Hollow motor shaft for a robot joint, two per robot, 600 a year. It joins motor, brake and encoder to a strain-wave reducer. A Ø30 cable tube, which turns only with the slow output, runs through it.

Along the axis from the reducer's end, in mm:
- 0–24: reducer cam, bore 43, driven by a flat 20.5 from the axis
- 25.5–29.5: lip seal 45 x 52, pushed on from this end; needs 55 HRC
- 30.5–37.5: bearing, bore 45
- 38.5–74.5: magnet rotor, bore 47, bonded, fitted from this end
- 80.5–87.5: bearing, bore 45
- 95.5–111: brake hub; 111–116: encoder ring. Both have bore 43 and use the same flat.

Inside, a seal of 37 outside diameter sits at 0–4 and a 37 mm bearing at 112–116, both on the cable tube.

Torque 6 N m, peak 10 N m, at up to 3,200 rev/min. Grease on the reducer side must not pass.

The diameters step up from both ends to a Ø49 collar at 74.5–80.5. Rotor and front bearing go on from the reducer's end, the rear bearing from the other, and each has a shoulder to stop on.

C45 suits this because it turns well and can be induction-hardened on the seal's track alone. Track, bearing seats and hubs are then ground. The front bearing's seat is Ø45.012, but the track is only Ø44.9, as far as 30 mm from the reducer's end. At the seat's diameter, the bearing would be pressed along the track with 0.012 mm of interference and could score it, and grease would pass. At Ø44.9 the bearing slides over it with 0.1 mm to spare, and the seal still runs well on that. A 15° cone, 1.5 mm long, leads into the track, but alone it does not keep the seal's lip from being cut on assembly: it starts at a sharp Ø44.1 edge, and a 45 mm seal, whose free lip is usually smaller than that, needs a lead-in from about Ø41.5. The seal therefore goes on over a thimble, bore 43 and Ø45 outside, that stands against the step at 24 and tapers to under Ø41.5 beyond the shaft's end.

The rotor's seat is Ø46.9, which leaves 0.1 mm for the bond. The bore is Ø32, a 1 mm gap round the cable tube, and opens at both ends for seal and bearing.

One milled flat at each end, 1 mm deep, drives cam, brake and encoder without keyways, which this wall could not take. Under the flat at the encoder's end 2 mm remains. Torsion is no issue: 10 N m gives under 2 MPa.

The model, in FreeCAD:

```python
"""Rotor shaft 50. Its reducer's end lies at z = 75, and z rises toward the encoder."""

import math
import FreeCAD as App
import Part
from FreeCAD import Vector


class Sizes:
    """A named set of sizes."""


SLIP, PRESS, BOND, BEARING_FIT = 0.04, 0.03, 0.1, 0.012  # on the diameter: pilots and retaining compound, press fits, bond lines, k5 seats
LEAD_IN, EDGE = 0.5, 0.3
LARGE = Sizes()
LARGE.bore, LARGE.hub, LARGE.seat, LARGE.rotor_seat, LARGE.collar, LARGE.flat = 32, 43, 45, 47, 49, 1
LARGE.inner, LARGE.inner_seal_w, LARGE.brake_h = 37, 4, 18
BEARING_W, INNER_BEARING_W, SEAL_W, WINDING = 7, 4, 4, 4
ENCODER_T = 5
ENCODER_GAP = 0.5
LIP_ANGLE, SHAFT_LEAD = 15, 1.5  # the cones that open the lip seals
TRACK_PLAY = 0.1  # on the diameter, between the seal's track and the bearing that passes over it


def drive_sizes(rear, flange_t, recess, ring_w, ring_cord, cup_l, spline_w, stator_l, nest, end_t):
    """A drive's sizes, with the heights that follow from them, measured from the seam at its output."""
    s = Sizes()
    s.rear = rear
    s.ring_z = flange_t - recess
    s.cup_z = s.ring_z + ring_w
    s.spline_z1 = s.cup_z + cup_l
    s.spline_z0 = s.spline_z1 - spline_w
    s.spigot_l = 2 * ring_cord
    s.shield_z = s.spline_z1 + s.spigot_l + LEAD_IN
    s.hub_z = s.shield_z - SHAFT_LEAD
    s.front_z = s.shield_z + SEAL_W + 1
    s.stator_z0 = s.front_z + BEARING_W + 1 - nest
    s.stator_z1 = s.stator_z0 + stator_l
    s.rear_z = s.stator_z1 + 2
    s.brake_z = s.rear_z + BEARING_W + end_t
    s.encoder_z = s.brake_z + rear.brake_h
    s.shaft_z1 = s.encoder_z + ENCODER_GAP + ENCODER_T
    return s


DRIVE_50 = drive_sizes(rear=LARGE, flange_t=15, recess=2, ring_w=22, ring_cord=1.5, cup_l=62, spline_w=22,
                       stator_l=44, nest=4, end_t=5)


def tan(degrees):
    return math.tan(math.radians(degrees))


def block(x0, x1, y0, y1, z0, z1):
    return Part.makeBox(x1 - x0, y1 - y0, z1 - z0, Vector(x0, y0, z0))


def broken(profile, size=LEAD_IN):
    """A half section (radius, z), counter-clockwise, with its square outer edges chamfered."""
    out = []
    for a, b, c in zip(profile[-1:] + profile[:-1], profile, profile[1:] + profile[:1]):
        (ux, uy), (vx, vy) = (b[0] - a[0], b[1] - a[1]), (c[0] - b[0], c[1] - b[1])
        u, v = math.hypot(ux, uy), math.hypot(vx, vy)
        if b[0] > 0 and ux * vy - uy * vx > 0.99 * u * v and min(u, v) >= 2.4 * size:
            out += [(b[0] - ux / u * size, b[1] - uy / u * size), (b[0] + vx / v * size, b[1] + vy / v * size)]
        else:
            out.append(b)
    return out


def steps(bores, rounds):
    """A half section from its bores and its outer diameters, each a list of (diameter, z from, z to) that rises."""
    side = lambda rows: [(d / 2, z) for d, z0, z1 in rows for z in (z0, z1)]
    return side(rounds) + side(bores)[::-1]


def turn(profile):
    points = [Vector(r, 0, z) for r, z in profile]
    face = Part.Face(Part.makePolygon(points + points[:1]))
    return face.revolve(Vector(0, 0, 0), Vector(0, 0, 1), 360)


def shaft_rounds(s):
    """Wave generator, seal and front bearing, rotor, collar, rear bearing, brake and encoder."""
    rear, collar = s.rear, s.stator_z1 - WINDING
    return [(rear.hub - SLIP, s.spline_z0, s.hub_z), (rear.seat + BEARING_FIT, s.hub_z, s.front_z + BEARING_W), (rear.rotor_seat - BOND, s.front_z + BEARING_W, collar),
            (rear.collar, collar, s.rear_z), (rear.seat + BEARING_FIT, s.rear_z, s.brake_z + 3), (rear.hub - SLIP, s.brake_z + 3, s.shaft_z1)]


def shaft_profile(s):
    """Its bore holds the sleeve's seal at the reducer's end, and the sleeve's bearing at the encoder's."""
    rear, seal, bearing = s.rear, s.spline_z0 + s.rear.inner_seal_w, s.shaft_z1 - INNER_BEARING_W
    bores = [(rear.inner - 2 * PRESS, s.spline_z0, seal), (rear.bore, seal, bearing - 1), (rear.inner - 2, bearing - 1, bearing), (rear.inner + SLIP / 2, bearing, s.shaft_z1)]
    profile, r = steps(bores, shaft_rounds(s)), (rear.seat + BEARING_FIT) / 2
    # a cone leads from the hub's shoulder to the seal's track, which ends just before the bearing's seat; the seal goes on over a thimble
    k, track, end = profile.index((r, s.hub_z)), (rear.seat - TRACK_PLAY) / 2, s.front_z - LEAD_IN
    profile[k:k + 1] = [(track - SHAFT_LEAD * tan(LIP_ANGLE), s.hub_z), (track, s.shield_z), (track, end), (r, end)]
    return broken(profile, EDGE)


def shaft_flats(s):
    return [(z0, z1) for d, z0, z1 in shaft_rounds(s) if d == s.rear.hub - SLIP]


def make_rotor_shaft(s):
    shaft = turn(shaft_profile(s))
    for z0, z1 in shaft_flats(s):
        shaft = shaft.cut(block(s.rear.hub / 2 - s.rear.flat, s.rear.hub, -s.rear.hub, s.rear.hub, z0, z1))
    return shaft.removeSplitter()


result = make_rotor_shaft(DRIVE_50)
Part.show(result)
```
